- Fills the gap between a frame tube and the steel strap above it that steadies the top of a microwave horn.
- The horn's height is set to the waveguide first. The gap is then 3 on average, but may be anything from 0 to 6.
- Datum: midway between two upright M8 bolts, 200 apart, that clamp strap, filler and tube together.
- The tube is 40 wide with rounded edges. A welded sleeve 16 across surrounds each bolt inside it. The strap is 6 thick and covers the tube's whole width.
- Wet, warm air; the joint is opened only if the horn is set again.
- Eight a year are needed, plus spares in other thicknesses.

The strap lies under the edge of the horn's flange and isn't fastened to it. Too thin a filler would leave the flange unsupported, and too thick a one would push the horn up against its waveguide, so the filler is chosen to match the gap that is found. The standard piece is 3 mm, the middle of the range, and the same outline can be cut from other sheets.

Stainless sheet needs no paint. A painted filler would be thicker than its gauge and would settle under the bolts.

It is a laser-cut strip 240 x 40. The width matches the tube, so the strap can't rock over an edge, and 20 mm runs on beyond each bolt. I use closed 9 mm holes rather than open slots: the bolts have to come out to change it, but it can't work its way out afterwards. Corners are rounded to 4 mm for the fitter's hands.

The model, in CadQuery:

```python
"""Stay packer. Picked for thickness, once the horn is set to its waveguide"""

import cadquery as cq

CLEAR = {3: 3.4, 4: 4.5, 5: 5.5, 6: 6.6, 8: 9, 10: 11, 12: 13.5, 16: 17.5, 20: 21}  # clearance holes
LIGHT_TUBE = (40, 30, 2.5)
STAY_XS = (-110, 90)
ADJUST = 3  # the horn's height is set by so much each way, so this is also the middle gap and the standard thickness

half = (STAY_XS[1] - STAY_XS[0]) / 2

result = (
    cq.Workplane("XY")
    .box(2 * half + 40, LIGHT_TUBE[0], ADJUST, centered=(True, True, False))
    .edges("|Z")
    .fillet(4)
    .faces(">Z")
    .workplane(origin=(0, 0, 0))
    .pushPoints([(-half, 0), (half, 0)])
    .hole(CLEAR[8])
)
```
